This is the left side of a folding warning triangle. It carries a reflector and a fluorescent surface, turns on the base, and joins the right side at the apex.

Datum: pivot axis, at the front face; x toward the lower corner, y toward the triangle's middle, z forward.

- Pivot: 5 mm rivet; the base's 8.4 mm boss bears at z -5.3.
- Corner centres: (37.2, -21.5) and (-383.9, -21.5); sides meet at 60°.
- Lens: 30 mm wide, back at z -3.3, 6 mm locating hole at the lower corner centre, far end slanted 60°, 398 mm away.
- Apex: a blade 9 x 4.2 mm, long along x, 6.4 mm high, enters from the front. Its neck is 2.4 mm wide and 3.6 mm high, with barbs beyond. Its arm lands at z +1.3, tilted 3.4°. Catch it from 3 mm aside; release below 30 N.
- Folded 59.4°: a catch roof on the base, z -4.2 to -2.6, arrives at (-290, 0). Its front has a groove 0.6 mm deep, 2 mm wide and 4 mm long along x, centred at (-289.6, 0.7). Click into it.
- Fluorescent area 105 cm²; wind 5.5 N.
- 300,000 a year.

One ABS moulding with 2 mm walls makes tray and fluorescent band together, and an acrylic lens can be welded into it. The band is 38 mm wide and gives (179.5 + 113.7) × 38 = 111 cm².

The hub is 5.3 mm deep. A solid tie and a brace spread its load along the tray.

At the apex a pad, cut to the 3.4° tilt, carries the other arm. A funnel leads the blade down to two sprung jaws, 14 mm long and 1.8 mm thick. Their lips stand 2.7 mm apart, so the 4.2 mm barbs push each jaw 0.75 mm aside. The strain is 1.5 × 1.8 × 0.75 / 14² = 1.0%, which ABS takes. The lips then close round the neck.

For the folded position, a tongue 1.2 mm thick carries a pip that springs over the edge of the catch roof and drops into its groove. A lug below the roof stops the arm from lifting off. The window past the tongue's tip lets a straight-opening mould form that lug.

The part in CadQuery (millimetres):

```python
"""Left arm.

The origin is midway between the corner centres, on the tray's floor; the axes point as in the brief, whose datum is at (173.3, 21.5, 3.3) here.
"""

from math import atan2, degrees, hypot, radians, sqrt, tan
import cadquery as cq

ROOT3 = sqrt(3)
WALL, DRAFT, RIB_DRAFT = 2, 1, 0.6
SIDE = 480  # to the theoretical sharp corners
LENS_W, RIM, CORNER_R = 30, 2, 7
ARM_W = LENS_W + 2 * RIM
RING_X = (SIDE - ARM_W * ROOT3) / 2  # centre of a round end
BAND_Y = 55  # inner edge of the fluorescent band
END_GAP, MITRE_GAP = 0.4, 0.8
TRAY_H = 3.3
BAND_Z = TRAY_H - WALL  # underside of a side arm's band
LENS_H = 4.5
LENS_PLAY = 0.15
RING_BORE, PEG_H = 6, 3
PIVOT_Y = 21.5
PIVOT_X = RING_X - PIVOT_Y * ROOT3
RIVET_HOLE = 5.2
HEAD_Z = LENS_H + 0.3 + WALL  # under the rivets' heads: the left band clears the base's lens
LUG_R, BOSS_D, HUB_L = 5, 8.4, TRAY_H + WALL
TIE_W, TIE_ANGLE, BRACE_L = 15, 52, 24  # a solid tie and a brace spread each pivot's load along the tray
SEAT_Z = -7
ROCK = 3.4  # the right arm's rivet leans, so that arm rises from behind the base onto the left arm's tip unstrained
STUD_L = 9
STUD_W = 4.2
NECK_H = 3.6
BARB_H = 1.3
JAW_L, JAW_T, JAW_W, THROAT, FUNNEL = 14, 1.8, 3.6, 2.7, 3  # they hold about 12 N
JAW_Y = STUD_W / 2 + 0.2  # the inner face of a jaw
TONGUE_X, TONGUE_L, TONGUE_W, TONGUE_T, SLIT = -107.5, 10.5, 5.2, 1.2, 1.1
CATCH_H = 4.2
CATCH_T = 1.6
PIP_H, FORK_T = 1.2, 1.6  # the catch's roof slides in between a lug and the tongue, whose pip clicks into it
DOT_X, DOT_Y, DOT_D = 158, 26.5, 0.9  # a pin mark near the corners of the bands


def pos(x, y, z):
    """A shift."""
    return cq.Location((x, y, z))


def turn(axis, angle):
    """A turn about an axis through the origin."""
    return cq.Location((0, 0, 0), axis, angle)


TURNED = turn((0, 1, 0), 180)
LEFT_PIVOT = pos(-PIVOT_X, PIVOT_Y, HEAD_Z)  # under each rivet's head
RIGHT_PIVOT = pos(PIVOT_X, PIVOT_Y, (HEAD_Z + SEAT_Z) / 2) * turn((1, 0, 0), ROCK) * pos(0, 0, (HEAD_Z - SEAT_Z) / 2)
RIGHT_SEAT = RIGHT_PIVOT * pos(0, 0, SEAT_Z - HEAD_Z)
LEFT = LEFT_PIVOT * turn((0, 0, 1), -120) * pos(-PIVOT_X, -PIVOT_Y, -TRAY_H)
RIGHT = RIGHT_SEAT * turn((0, 0, 1), 120) * pos(PIVOT_X, -PIVOT_Y, -TRAY_H)
STUD = pos(RING_X, 0, -WALL) * turn((0, 0, 1), -60) * TURNED  # on the right arm's back
LANDING = LEFT.inverse * RIGHT * STUD  # the same place on the left arm
LANDING_Z = LANDING.toTuple()[0][2]
SOCKET_X, SOCKET_Y, NECK_Z = (LANDING * pos(0, 0, NECK_H)).toTuple()[0]
THROAT_Z = NECK_Z + 0.4
LUG_Z = CATCH_H - CATCH_T - LEFT.toTuple()[0][2] - 0.1  # just under the catch's roof
PIP = cq.Vector(TONGUE_X - TONGUE_L + 1.7, ARM_W / 2 + TONGUE_W, BAND_Z - PIP_H)  # its point


def strip(inset=0, lap=False):
    """An arm's outline: round where it covers a corner, slanted at the other end, or with a lap there."""
    half, end = ARM_W / 2 - inset, ARM_W / 2 + END_GAP + inset
    right = [(RING_X + half * ROOT3, -half), (RING_X + half / ROOT3, half)]
    if lap:
        left = [(-x, y) for x, y in right[::-1]]
        return (
            cq.Sketch().polygon([*right, *left, right[0]])
            .vertices("<Y").fillet(half).reset()
            .vertices(">Y").fillet(CORNER_R - inset).reset()
        )
    left = [(-RING_X + (2 * end + y) / ROOT3, y) for y in (half, -half)]
    outline = (
        cq.Sketch().polygon([*right, *left, right[0]])
        .vertices(">X").fillet(half).reset()
        .vertices(">(1,3,0)").fillet(CORNER_R - inset).reset()
    )
    if not inset:
        outline = outline.vertices("<X").fillet(1).reset()
    return outline


def band():
    """The fluorescent band, mitred at both ends."""
    corners = [(RING_X - y * ROOT3 - 2 * MITRE_GAP, y) for y in (ARM_W / 2, BAND_Y)]
    return (
        cq.Workplane("XY", origin=(0, 0, BAND_Z))
        .polyline([*corners, *((-x, y) for x, y in corners[::-1])]).close()
        .extrude(WALL)
    )


def recess():
    """The room for a lens in its tray."""
    inset = RIM - LENS_PLAY
    top = strip(inset - TRAY_H * tan(radians(DRAFT)))
    return cq.Workplane("XY").placeSketch(strip(inset), top.moved(pos(0, 0, TRAY_H))).loft(ruled=True)


def peg():
    """Locates a lens by its ring."""
    return cq.Solid.makeCone(RING_BORE / 2 - 0.1, RING_BORE / 2 - 0.7, PEG_H, cq.Vector(RING_X, 0, 0))


def peg_core():
    """Hollows the peg from behind."""
    return cq.Solid.makeCone(1.3, 1, PEG_H + 0.2, cq.Vector(RING_X, 0, -WALL))


def dot(x, z):
    """A pin mark in a band."""
    return cq.Workplane("XY", origin=(x, DOT_Y, z)).sphere(DOT_D / 2)


def side_arm():
    """Tray, band and pivot lug."""
    x, depth = PIVOT_X, HUB_L - WALL
    back = strip(depth * tan(radians(DRAFT)), lap=True)
    tray = (
        cq.Workplane("XY", origin=(0, 0, -WALL))
        .placeSketch(back, strip(lap=True).moved(pos(0, 0, depth)))
        .loft(ruled=True)
    )
    rim = cq.Workplane("XY", origin=(0, 0, BAND_Z)).placeSketch(strip()).extrude(WALL)
    lug = cq.Workplane("XY", origin=(x, PIVOT_Y, BAND_Z)).circle(LUG_R).extrude(WALL)
    gusset = (
        cq.Workplane("XY", origin=(x, PIVOT_Y, BAND_Z))
        .polyline([(0, -LUG_R), (7, -LUG_R), (LUG_R * ROOT3 / 2, LUG_R / 2)]).close()
        .extrude(WALL)
    )
    # a hub behind the lug, tied to the tray
    hub = cq.Solid.makeCone(BOSS_D / 2 - 0.1, BOSS_D / 2, depth, cq.Vector(x, PIVOT_Y, -WALL))
    tie_top = TIE_W / 2 - LUG_R / tan(radians(TIE_ANGLE))
    tie = (
        cq.Workplane("XY", origin=(x, PIVOT_Y, BAND_Z))
        .polyline([(-TIE_W / 2, -LUG_R), (TIE_W / 2, -LUG_R), (tie_top, 0), (-tie_top, 0)]).close()
        .extrude(-depth, taper=DRAFT)
    )
    # the brace
    y0, y1 = ARM_W / 2 - 1, PIVOT_Y + BOSS_D / 2 - 1.2
    brace = (
        cq.Workplane("XY", origin=(x - BRACE_L / 2, (y0 + y1) / 2, BAND_Z))
        .transformed(rotate=(0, 0, degrees(atan2(y1 - y0, BRACE_L))))
        .rect(hypot(BRACE_L, y1 - y0), 1.6)
        .extrude(-depth, taper=DRAFT)
    )
    rivet_hole = cq.Workplane("XY", origin=(x, PIVOT_Y, -10)).circle(RIVET_HOLE / 2).extrude(20)
    return (
        tray.union(rim).union(band()).union(lug).union(gusset)
        .union(hub).union(tie).union(brace)
        .cut(recess()).cut(rivet_hole)
    )


def lap_pocket():
    """Hollows the left arm's lap."""
    # it lies under the right arm's round end
    return (
        cq.Workplane("XY").placeSketch(strip(RIM, lap=True)).extrude(BAND_Z)
        .cut(cq.Workplane("XY").placeSketch(strip()).extrude(BAND_Z))
    )


def funnel():
    """Leads the stud into its socket from 3 mm aside."""
    throat, mouth = [
        cq.Sketch()
        .rect(STUD_L - STUD_W + THROAT + 2 * flare, THROAT + 2 * flare)
        .vertices().fillet(0.3 + flare).reset()
        for flare in (0, FUNNEL * 1.3)
    ]
    return (
        cq.Workplane("XY", origin=(SOCKET_X, SOCKET_Y, THROAT_Z))
        .placeSketch(throat, mouth.moved(pos(0, 0, LANDING_Z + 1 - THROAT_Z)))
        .loft()
    )


def socket_room():
    """The slot for the stud, the slits round the jaws, and the room under their lips."""
    x, y = STUD_L / 2 + 0.2, JAW_Y
    side = [
        (x, y - SLIT - 0.2), (JAW_L, y - SLIT - 0.2), (JAW_L, y), (JAW_W / 2, y), (JAW_W / 2, THROAT / 2 + 0.05),
        (-JAW_W / 2, THROAT / 2 + 0.05), (-JAW_W / 2, y + JAW_T), (JAW_L, y + JAW_T), (JAW_L, y + JAW_T + SLIT + 0.1),
        (-JAW_W / 2 - SLIT, y + JAW_T + SLIT + 0.1), (-JAW_W / 2 - SLIT, y), (-x, y),
    ]
    slits = (
        cq.Workplane("XY", origin=(SOCKET_X, SOCKET_Y, -WALL))
        .polyline([*side, *((px, -py) for px, py in side[::-1])]).close()
        .extrude(WALL + LANDING_Z + 0.5, taper=RIB_DRAFT)
    )
    lip = [(y - 0.02, -WALL), (y - 0.06, THROAT_Z - BARB_H - 0.4), (THROAT / 2 - 0.1, THROAT_Z - 0.25)]
    under_lips = (
        cq.Workplane("YZ", origin=(SOCKET_X, SOCKET_Y, 0))
        .polyline([*lip, *((-py, pz) for py, pz in lip[::-1])]).close()
        .extrude(JAW_W / 2 + 0.3, both=True)
    )
    return slits.union(under_lips)


def tongue_window(depth):
    """The opening past the tongue's tip, through which the mould forms the lug under it."""
    return (
        cq.Workplane("XY", origin=(TONGUE_X - TONGUE_L, ARM_W / 2, TRAY_H))
        .polyline([(0, 0), (0, TONGUE_W + 2 * SLIT), (-2.5, TONGUE_W + 2 * SLIT), (-6.5, 0)]).close()
        .extrude(-depth)
    )


# the right arm rests on it
pad = (
    cq.Workplane("XY", origin=(SOCKET_X + JAW_L / 2 - FUNNEL, SOCKET_Y, 0))
    .placeSketch(
        cq.Sketch()
        .rect(JAW_L + STUD_L + WALL, STUD_W + 2 * (JAW_T + SLIT + WALL))
        .vertices().fillet(FUNNEL).reset()
    )
    .extrude(LANDING_Z + 1, taper=DRAFT)
    .intersect(cq.Workplane(cq.Plane(LANDING)).workplane(offset=0.05).rect(80, 80).extrude(20))
)

arm = (
    side_arm()
    .union(peg())
    .union(cq.Workplane("XY").sphere(DOT_D / 2))  # a small bump in the middle of the tray's floor
    .cut(lap_pocket())
    .cut(peg_core())
    .cut(dot(-DOT_X, TRAY_H))
    .cut(tongue_window(WALL))
    .union(pad)
    .cut(funnel())
    .cut(socket_room())
)

# the tongue that clicks when the arm is folded
root = (TONGUE_X - TONGUE_L, ARM_W / 2, TRAY_H)
thinning = (
    cq.Workplane("XY", origin=root)
    .rect(TONGUE_L, TONGUE_W + 2 * SLIT, centered=False)
    .extrude(TONGUE_T - WALL)
)
slit = cq.Workplane("XY", origin=root).rect(TONGUE_L, SLIT, centered=False).extrude(-WALL)
arm = (
    arm.cut(thinning)
    .cut(slit)
    .cut(slit.translate((0, TONGUE_W + SLIT, 0)))
    .union(cq.Solid.makeCone(0.2, 1, PIP_H, PIP))
)

# the lug
lug = (
    cq.Workplane("XY", origin=(TONGUE_X - TONGUE_L, ARM_W / 2, LUG_Z))
    .polyline([(-0.1, -0.5), (-0.1, TONGUE_W + 1.5), (-2.7, TONGUE_W + 1.5), (-6.4, 0), (-6.4, -0.5)]).close()
    .extrude(-FORK_T)
    .faces(">Z").edges(">Y").chamfer(0.9)
)

result = arm.union(lug)
```
